This housing closes the front of our largest joint drive and holds the bearing that carries the limb. We need eight a year.

The datum is the output face, z = 0, with the drive behind it.
- Bearing: crossed-roller, 116 mm outside, 8 mm wide, front at z = -6. Its outer ring is split and must be clamped endways.
- Ring gear: meets you at z = -22. Its 115.95 mm spigot reaches forward to the bearing.
- M5 screws on a 128 mm circle: six, at 0, 60, 120 degrees and so on, come from behind and end in this part. Six more, halfway between, run right through the drive; on half of the drives their heads sit at this front end.
- Thigh: on the other half, those six screws come from behind and pull the thigh's wall against your front face, at z = -2. Its 110.97 mm pilot reaches 2.5 mm into your opening.
- A lock ring of 104 mm turns inside the opening, and a link turns directly in front of z = 0.

Peak torque is 320 N m, and landings tilt the bearing. Indoors, greased.

The bearing and the ring gear have to share one centre, so a single bore takes both. It is 115.98 mm, a light press on the bearing, and runs 16 mm in from the rear: 8 for the bearing and 8 for the spigot that clamps it. At eight a year I turn it from 7075-T6 and mill the outline.

A 4 mm lip at the front stops the bearing. Its 111 mm opening covers 2.5 mm of the outer ring and clears the lock ring by 3.5 mm all round. It also centres the thigh's pilot, with 0.03 mm of play, so I bore it to size in one setting with the bearing's seat.

The case is 126 mm across, which leaves a 5 mm wall. Screws on a 128 mm circle don't fit in that, so twelve ribs of 4.5 mm radius carry them. Six have M5 threads 12 mm deep; the others have 5.5 mm through holes. Those six are cut back to z = -5.5, so a 5 mm screw head ends at -0.5, clear of the turning link.

The model, in CadQuery:

```python
"""Large bearing housing."""

import math
import cadquery as cq

PITCH = 0.8  # ISO 261 coarse thread
CLEAR = 5.5  # ISO 273 medium hole
RACE = 0.02
LEAD = 0.4
PROUD = 2

case_d = 126
bolt_d = 128  # circle of the case screws
bolt = 5
lug_r = 4.5
root = 5.2
outside = 116  # of the crossed roller bearing
web, plate, face_out = 7, 3, 10  # output web, carrier plates, face of the output ring

z_bearing = -PROUD - min(bolt, 4)
z_teeth = -web - plate - 1
z_ring = z_teeth - face_out - 1


def polar(d, angle):
    return d / 2 * math.cos(math.radians(angle)), d / 2 * math.sin(math.radians(angle))


def lobed(plane, d, circle, lug_r, count, root):
    """A disc with round lugs on a circle, blended by the radius root."""
    r, far, step = d / 2, circle / 2, 360 / count
    aside = math.degrees(math.acos((far ** 2 + (r + root) ** 2 - (lug_r + root) ** 2) / (2 * far * (r + root))))

    def on_lug(a, side):
        """Where a lug meets its blend."""
        lug, blend = polar(circle, a), polar(d + 2 * root, a + side * aside)
        return tuple(m + (n - m) * lug_r / (lug_r + root) for m, n in zip(lug, blend))

    outline = plane.moveTo(*polar(d, aside - step))
    for k in range(count):
        a = k * step
        outline = (
            outline.threePointArc(polar(d, a - step / 2), polar(d, a - aside))
            .tangentArcPoint(on_lug(a, -1), relative=False)
            .threePointArc(polar(circle + 2 * lug_r, a), on_lug(a, 1))
            .tangentArcPoint(polar(d, a + aside), relative=False)
        )
    return outline.close()


# The case's section with its lugs
result = lobed(cq.Workplane("XY", origin=(0, 0, z_ring)), case_d, bolt_d, lug_r, 12, root).extrude(-PROUD - z_ring)

# The bearing's seat, with a lead-in at its mouth
result = (
    result.faces("<Z").workplane()
    .cboreHole(outside - 5, outside - RACE, z_bearing - z_ring)
    .faces("<Z").edges(cq.selectors.RadiusNthSelector(-2))
    .chamfer(LEAD)
)

# Blind threads for the case screws, drilled three pitches deeper
result = (
    result.faces("<Z").workplane(origin=(0, 0, z_ring))
    .polarArray(bolt_d / 2, 0, 360, 6)
    .cboreHole(bolt - PITCH, bolt, 2.4 * bolt, 2.4 * bolt + 3 * PITCH)
)

# Where a link is screwed to the case: through the other lugs, which are cut back at the front
result = (
    result.faces(">Z").workplane(origin=(0, 0, -PROUD))
    .polarArray(bolt_d / 2, 30, 360, 6)
    .hole(CLEAR)
    .faces(">Z").workplane(origin=(0, 0, -PROUD))
    .polarArray((bolt_d + 3) / 2, 30, 360, 6)
    .hole(2 * lug_r + 4, -PROUD - (z_bearing + 0.5))
)
```
